A toy robot's face has an eye slot, and we want a black band to show through it. It is fitted from inside the hollow head before the head is closed.

Heights are from the slot's lower edge at the centre; depths are forward from the head's open rear. The slot's half outline runs from 0 at the centre to 3.4 at 10.3 mm out, 7.8 at 11.6, 6.6 at 7 and back to 6.2 at the centre. The face is ABS, 1.7 mm thick. Its inner side is a smooth curve: at height 5 it lies about 12.3 mm forward at the centre and 9.2 mm forward at 8.6 mm out. At height -1 these are 10.2, and 7.6 at 8 mm out. The slot's tips cut through the side walls back to a depth of 4 mm; behind 3.5 mm these walls open into the hollow ears.

A screw boss ends at -2.3 and a post starts at 11.5, both on the centreline. A child's finger may press on the band. 60,000 a year.

The band has to look like part of the face and stay when pressed from outside, so it is a curved shell glued behind the slot. Its front copies the inner side of the face with 0.05 mm left for the cement.

It laps the slot below and above to give that joint some area: about 1 mm below and nearly 3 mm above at the centre. That puts its edges at about -1.0 and 9.1 mm, between the screw boss and the post. The lap below is the smaller because the boss is near.

At the ends the slot's tips run back to a depth of 4 mm. A band that stopped at 4.5 mm would leave a sliver 0.5 mm long open at each tip, so its ends run back to 3.5 mm. There they lap the tips by 0.5 mm, which is all the wall there is in front of the ears.

The shell is an even 1.35 mm thick, which fills well and leaves no sink marks on the glossy front. Black ABS bonds to the ABS face with solvent cement and needs no paint. It is moulded with its face forward, so the parting line and the gate on the upper edge are hidden behind the face.

CAD program (CadQuery, mm):

```python
"""Visor, as it stands in the robot: Z is up and the face looks to -Y. The slot's lower edge at the centre is at z = 226.2, the head's open rear at y = -2."""

import math
import cadquery as cq

DRAFT = 1  # degrees on walls
GLUE = 0.05
HEAD_SPLIT = -2
FACE = [(215.4, 6, -10.3), (219, 10.8, -11.9), (225, 13.2, -13.9), (231, 14, -16), (238, 14.2, -16.8)]


def even(rows, start, end, count):
    """Rows at steps that close up toward both ends, on curves that pass through the given ones and never overshoot them."""
    rates = [[(v - u) / (b[0] - a[0]) for u, v in zip(a, b)] for a, b in zip(rows, rows[1:])]
    slopes = [rates[0], *([2 * p * q / (p + q) if p * q > 0 else 0 for p, q in zip(a, b)] for a, b in zip(rates, rates[1:])), rates[-1]]
    for step in range(count):
        share = step / (count - 1)
        z = start + (end - start) * (share + (1 - math.cos(math.pi * share)) / 2) / 2
        k = sum(row[0] <= z for row in rows[1:-1])
        h = rows[k + 1][0] - rows[k][0]
        t = (z - rows[k][0]) / h
        yield [(1 + 2 * t) * (1 - t) ** 2 * a + t * (1 - t) ** 2 * h * p + t * t * (3 - 2 * t) * b + t * t * (t - 1) * h * q for a, b, p, q in zip(rows[k], rows[k + 1], slopes[k], slopes[k + 1])]


def skull(rows, wall=0):
    """Face from the parting forward."""
    wires = []
    for z, width, front in even(rows, rows[0][0] + wall, rows[-1][0], 9):
        depth, width, foot = HEAD_SPLIT - front - wall, width - wall, HEAD_SPLIT + 0.6 + wall
        half = [(width, foot), (0.97 * width, HEAD_SPLIT - 0.5 * depth), (0.42 * width, HEAD_SPLIT - depth)]
        chain = [*half, *[(-x, y) for x, y in half[::-1]]]
        knots = [*[((a[0] + b[0]) / 2, (a[1] + b[1]) / 2) for a, b in zip(chain[1:-2], chain[2:-1])], chain[-1]]
        section = cq.Workplane("XY", origin=(0, 0, z)).moveTo(*chain[0])
        for corner, knot in zip(chain[1:], knots):
            section = section.bezier([corner, knot], includeCurrent=True)
        wires.append(section.close().val())
    return cq.Workplane(obj=cq.Solid.makeLoft(wires))


outline = (
    cq.Sketch()
    .polygon([(0, 224.7), (14, 229), (14, 235.4), (-14, 235.4), (-14, 229), (0, 224.7)])
    .vertices("<Y")
    .fillet(9)
)
# its ends lap the slot's tips, which run back to y = -6
slot = cq.Workplane("XZ", origin=(0, -5.5, 0)).placeSketch(outline).extrude(20 - 5.5, taper=DRAFT)

visor = skull(FACE, 1.7 + GLUE).intersect(slot).cut(skull(FACE, 3.1))

result = visor
```
